- Joins a hollow robot wrist gear to the spline nut below it, and turns with both. Datum: the gear's output face; depths run downward.
- Gear output: Ø85 spigot, sixteen M4 threads and one 4 mm dowel on a 77 mm circle.
- Spline nut: face at 22 mm, Ø42 spigot 2 mm high, four M5 on a 52 mm circle.
- The gear's input shaft comes down the middle at up to 3,640 rpm. It needs support from a 40 × 52 × 7 ball bearing at 1 to 8 mm, and a 35 × 45 × 5 lip seal at 9 to 14 mm.
- The grease above the seal must be renewable without dismantling the joint.
- Torque: 34 N m peak, at up to 118 rpm.
- Room: Ø90 down to 2 mm, Ø85 down to 18 mm, Ø80 below that.
- Dry room, 600 a year.

Everything here is concentric, so it is turned from 6061-T6. The gear's pilot and the seats of bearing and seal are bored in one chucking, and the input shaft then runs true to the output.

An 85 mm recess, 2.5 mm deep, centres the part on the gear. The dowel only clocks it, so it enters a radial slot 0.04 mm wider and 0.5 mm longer than the pin and doesn't fight the pilot. The sixteen screws carry the torque: 34 / 0.0385 / 16 = 55 N each.

They pass a flange 4 mm thick. Below it the body is 68 mm across, which leaves 1 mm beside the M4 heads. The M5 holes for the spline nut end 3 mm short of the bearing's seat.

For the grease, two M4 ports enter the side 13 mm down, opposite each other. Each meets a 2.5 mm hole that leads up past the bearing. New grease goes in at one and drives the old out at the other.

The part in build123d (millimetres):

```python
"""Spline carrier. Joins the J4 reducer's output to the spline nut, and holds the hollow shaft's lower bearing, with a lip seal under it.
Two plugged ports in its side lead up into the grease room: new grease goes in at one and drives the old out at the other."""

import math
from typing import NamedTuple
from build123d import *

class Gear(NamedTuple):
    """Catalogue sizes of a hat-type strain wave reducer with crossed roller bearing."""
    d: float
    ring_h: float
    length: float
    pilot: float
    flange_pcd: float
    out_d: float
    out_pcd: float
    cup_d: float
    screw: float
    flange_ring: float  # bores of the two face O-rings
    out_ring: float


class Holes(NamedTuple):
    """Like holes: their mouths, the way into the metal, and drill, tap, ream or slot."""
    name: str
    points: list
    way: tuple
    kind: str
    d: float
    depth: float
    blind: bool = False
    counterbore: tuple = (0, 0)  # across, deep
    countersink: float = 0
    pitch: float = 0  # where it isn't the coarse one


UP = (0, 0, 1)
DOWN = (0, 0, -1)
PITCH = {3: 0.5, 4: 0.7, 5: 0.8, 6: 1, 10: 1.5}
CLEAR = {3: 3.4, 4: 4.5, 5: 5.5, 8: 9}
RUN_OUT = 2.5  # pitches of drilled hole under a blind thread
PLAY = 0.04
LEAD_IN = 0.5
DOWEL_FLOAT = 0.5  # a reducer's dowel has so much room along the radius
GEAR_25 = Gear(110, 19, 34, 88, 102, 85, 77, 64, 4, 91, 66)
J4_LOW_SEAL_D = 45
BEARING_SEAT = 52.02
BEARING_SHOULDER = 48
J4_FACE_Z = 36
J4_BEARING_Z = (-6, 20)
J4_SEAL_Z = (-12, 30)
GREASE_ANGLES = (56.25, 236.25)
GREASE_R = 28.3
GREASE_DOWN = 13
CARRIER_D, CARRIER_T, CARRIER_FLANGE, CARRIER_RIM = 68, 22, (84, 4), (88, 2.5)
SPLINE_D = 42
SPLINE_PCD = 52
J4_OUT_Z = J4_FACE_Z - GEAR_25.length


def tan(degrees):
    return math.tan(math.radians(degrees))


def polar(r, degrees, z=0, x=0):
    return (x + r * math.cos(math.radians(degrees)), r * math.sin(math.radians(degrees)), z)


def circle_of(count, pcd, z=0, start=0, x=0):
    return [polar(pcd / 2, start + 360 * k / count, z, x) for k in range(count)]


def by_name(*sets):
    return {holes.name: holes for holes in sets}


CARRIER_HOLES = by_name(
    Holes("reducer", circle_of(16, GEAR_25.out_pcd, -CARRIER_FLANGE[1]), UP, "drill", CLEAR[4], CARRIER_FLANGE[1]),
    Holes("dowel", [polar(GEAR_25.out_pcd / 2, -11.25, -CARRIER_FLANGE[1])], UP, "slot", 4, CARRIER_FLANGE[1]),
    Holes("spline nut", circle_of(4, SPLINE_PCD, -CARRIER_T, 11.25), UP, "tap", 5, 7.7, True),
)
GREASE_WAYS = Holes("grease way", [polar(GREASE_R, a) for a in GREASE_ANGLES], DOWN, "drill", 2.5, GREASE_DOWN, True)
GREASE_PORTS = [Holes("grease port", [polar(CARRIER_D / 2, a, -GREASE_DOWN)], polar(-1, a), "tap", 4, 4.3, True) for a in GREASE_ANGLES]
ON_BASE = (Align.CENTER, Align.CENTER, Align.MIN)


def outline(points, plane=Plane.XZ):
    with BuildSketch(plane) as sketch:
        with BuildLine():
            Polyline(*points, close=True)
        make_face()
    return sketch.sketch


def turned(*points, x=0, mode=Mode.ADD):
    """Revolves a section, given as (radius, z), about an upright axis."""
    revolve(outline([(x + r, z) for r, z in points]), Axis((x, 0, 0), UP), mode=mode)


def disc(d, z0, z1, x=0, y=0, mode=Mode.ADD):
    with Locations((x, y, min(z0, z1))):
        Cylinder(d / 2, abs(z1 - z0), align=ON_BASE, mode=mode)


def cone(d, z0, z1, draft, x=0, y=0, mode=Mode.ADD):
    """A boss or well that is d across at z0 and narrows toward z1."""
    with Locations(Plane((x, y, z0), x_dir=(1, 0, 0), z_dir=(0, 0, z1 - z0))):
        Cone(d / 2, d / 2 - abs(z1 - z0) * tan(draft), abs(z1 - z0), align=ON_BASE, mode=mode)


def seat(d, mouth, floor, x=0, y=0):
    """A bore with its lead-in chamfer."""
    disc(d, mouth, floor, x, y, Mode.SUBTRACT)
    cone(d + 2 * LEAD_IN, mouth, mouth + math.copysign(LEAD_IN, floor - mouth), 45, x, y, Mode.SUBTRACT)


def pitch_of(holes):
    return holes.pitch or PITCH[holes.d]


def pilot_of(holes):
    """Size and depth of the drill that comes first."""
    if holes.kind == "tap":
        return round(holes.d - pitch_of(holes), 1), holes.depth + RUN_OUT * pitch_of(holes)
    return (holes.d - 0.2, holes.depth + 1) if holes.kind in ("ream", "slot") else (holes.d, holes.depth)


def drill(*sets):
    """Cuts sets of holes. Blind ones end in the first drill's point."""
    for holes in sets:
        r, (wide, deep) = holes.d / 2, holes.counterbore
        if holes.countersink:
            points = [(holes.countersink / 2, 0), (r, holes.countersink / 2 - r)]
        else:
            points = [(wide / 2, 0), (wide / 2, deep), (r, deep)] if wide else [(r, 0)]
        points.append((r, holes.depth))
        if holes.blind:
            d, depth = pilot_of(holes)
            points += [(d / 2, holes.depth), (d / 2, depth)] if d < holes.d else []
            points.append((0, depth + d / 2 / tan(59)))
        else:
            points.append((0, holes.depth))
        cutter = Solid.revolve(outline([(0, 0), *points]).face(), 360, Axis.Z)
        with Locations(*[Plane(point, z_dir=holes.way) for point in holes.points]):
            add(cutter, mode=Mode.SUBTRACT)


def dowel_slot(holes, x=0):
    """The mouth of a slot that points at the axis at x. The pilot there centres the reducer, and the dowel only clocks it."""
    mouth = Vector(holes.points[0])
    with BuildSketch(Plane(mouth, x_dir=(mouth.X - x, mouth.Y, 0), z_dir=holes.way)) as slot:
        SlotOverall(holes.d + DOWEL_FLOAT, holes.d + PLAY)
    return slot.sketch


c, r, (flange, thick), (rim, high), floor = LEAD_IN, CARRIER_D / 2, CARRIER_FLANGE, CARRIER_RIM, J4_BEARING_Z[0] - J4_OUT_Z
with BuildPart() as carrier:
    turned((0, -CARRIER_T), (r - c, -CARRIER_T), (r, c - CARRIER_T), (r, -thick), (flange / 2, -thick), (flange / 2, -1), (rim / 2, -1), (rim / 2, high), (0, high))
    seat(GEAR_25.out_d, high, 0)
    seat(BEARING_SEAT, 0, floor)
    disc(BEARING_SHOULDER, floor - 1, floor, mode=Mode.SUBTRACT)
    seat(J4_LOW_SEAL_D, floor - 1, J4_SEAL_Z[0] - J4_OUT_Z)
    seat(SPLINE_D, -CARRIER_T, floor)
    drill(*CARRIER_HOLES.values(), GREASE_WAYS, *GREASE_PORTS)
    extrude(dowel_slot(CARRIER_HOLES["dowel"]), thick, mode=Mode.SUBTRACT)

result = carrier.part
```
